A cover slips over a gripper's frame and needs a locating dowel on each of two sides, 1200 a year in all. Service must be able to draw it out from outside with an M4 screw.

Depths from the cover's outer face: the cover's wall goes from 0 to 3 and has a 6.2 mm hole. The frame starts at 3.05, with a 5.97 mm reamed hole at full size down to 7.1. Magnet poles slide past at a depth of 9 and must never be touched. Nothing may stand out of the cover, because a mount can be clamped on there. The dowel carries only knocks on the cover, among oil and steel scale.

It is pressed in and may be drawn out several times, so the surface has to resist scoring and rust. I turn it from 420 stainless, harden it and grind it to 6 mm, which gives 0.03 mm of interference in the frame.

At 7 mm long and sunk 0.1 mm, it ends at a depth of 7.1. That leaves 1.9 mm to the sliding poles. About 4 mm sits in the frame, with a 0.4 mm chamfer at the tip to start it straight.

The M4 thread for the puller is 4.2 mm deep, with a 4.8 mm countersunk mouth. Its drilling stops at 5.4 mm, which leaves 1.6 mm of solid end.

CAD program (CadQuery, mm):

```python
"""Pull dowel. Z = 0 is its outer end, 0.1 mm below the cover's outer face; the tip is at Z = -7."""

import cadquery as cq

PITCH = {2.5: 0.45, 4: 0.7, 5: 0.8, 6: 1, 8: 1.25}
TAP_RUNOUT = 1.7  # pitches of drilled hole under a thread
PULL_DOWEL_D, PULL_DOWEL_THREAD, PULL_DOWEL_MOUTH = 6, 4, 4.8
PULL_DOWEL_L = 7
PULL_THREAD_L = 4.2
PULL_DOWEL_TIP = 0.4


def tap_drill(d):
    return round(d - PITCH[d] + 0.01, 1)


def tap_drill_depth(d, depth):
    return depth + TAP_RUNOUT * PITCH[d]


dowel = (
    cq.Workplane("XY")
    .circle(PULL_DOWEL_D / 2)
    .extrude(-PULL_DOWEL_L)
    .faces("<Z")
    .chamfer(PULL_DOWEL_TIP)
    .faces(">Z")
    .workplane()
    .cskHole(PULL_DOWEL_THREAD, PULL_DOWEL_MOUTH, 90, depth=PULL_THREAD_L)
    .faces(">Z")
    .workplane()
    .hole(tap_drill(PULL_DOWEL_THREAD), tap_drill_depth(PULL_DOWEL_THREAD, PULL_THREAD_L))
)

result = dowel
```
